A large domed cover closes the slanted service opening in a robot's shoulder, and this part seals it to IP67 against coolant. The joint is flat. From its datum, the cover's outline is a taut line round circles at (28, 0) radius 128, (-8, 0) radius 135 and (-168, ±38) radius 55 mm; the rim inside that line is 15 mm wide. M5 screws pass at (150, 0), (112.5, ±88), (32, ±123.5), (-60, ±119.5), (-181, ±85) and (-217, ±33). A burst air tube can raise the inside to 0.02 MPa. Fitters take the cover off to reach a motor. Yearly need: 400.

A joint 379 mm long that is opened for service wants a seal that lies in place by itself and can be replaced cheaply. A flat ring of 1 mm nitrile does this: its eleven 5.5 mm holes hang on the M5 screws, and the rubber resists coolant and oil.

The outer edge follows the cover 0.3 mm inside its outline. The inner edge runs 17 mm inside it, 2 mm past the rim, so the rubber covers the metal right to its inner edge.

The weak place is the longest gap between screws, 126 mm on each flank from (-60, 119.5) to (-181, 85). There the cover's stiffness alone must keep the rubber squeezed, so that stretch is the first to watch in a leak test. The ring is laser cut in one piece, since a glued joint would be one more place to leak.

The model, in CadQuery:

```python
"""Turret gasket."""

import math
import cadquery as cq

GASKET = 1


def polar(r, angle, x=0, y=0):
    return x + r * math.cos(math.radians(angle)), y + r * math.sin(math.radians(angle))


def both_sides(*points):
    """The points, and their mirror images in the x axis."""
    return (*points, *((x, -y) for x, y in reversed(points) if y))


# The turret cover
SHAPE = ((28, 0, 128), (-8, 0, 135), (-168, 38, 55), (-168, -38, 55), (-8, 0, 135))  # circles (x, y, r) that its outline runs round, anticlockwise
HOLES = both_sides((150, 0), (112.5, 88), (32, 123.5), (-60, 119.5), (-181, 85), (-217, 33))
SCREW = 5
RIM = 15  # width of the joint face


def corners(shape, inset=0.0):
    """The arcs of an outline that runs round circles: centre, radius, and the directions in which each begins and ends."""
    turns = []
    for (x0, y0, r0), (x1, y1, r1) in zip(shape, (*shape[1:], shape[0])):
        turns.append(math.degrees(math.atan2(y1 - y0, x1 - x0) - math.acos((r0 - r1) / math.hypot(x1 - x0, y1 - y0))))
    arcs = []
    for k, (x, y, r) in enumerate(shape):
        start, sweep = turns[k - 1], (turns[k] - turns[k - 1]) % 360
        arcs.append((x, y, r - inset, start, start + sweep))
    return arcs


def outline(shape, inset=0.0):
    arcs = [[polar(r, a, x, y) for a in (start, (start + end) / 2, end)] for x, y, r, start, end in corners(shape, inset)]
    start, middle, end = arcs[0]
    wire = cq.Workplane("XY").moveTo(*start).threePointArc(middle, end)
    for start, middle, end in arcs[1:]:
        wire = wire.lineTo(*start).threePointArc(middle, end)
    return wire.close()


result = (
    outline(SHAPE, 0.3)
    .extrude(GASKET)
    .cut(outline(SHAPE, RIM + 2).extrude(GASKET))
    .pushPoints(HOLES)
    .circle(SCREW / 2 + 0.25)
    .cutBlind(GASKET)
)
```
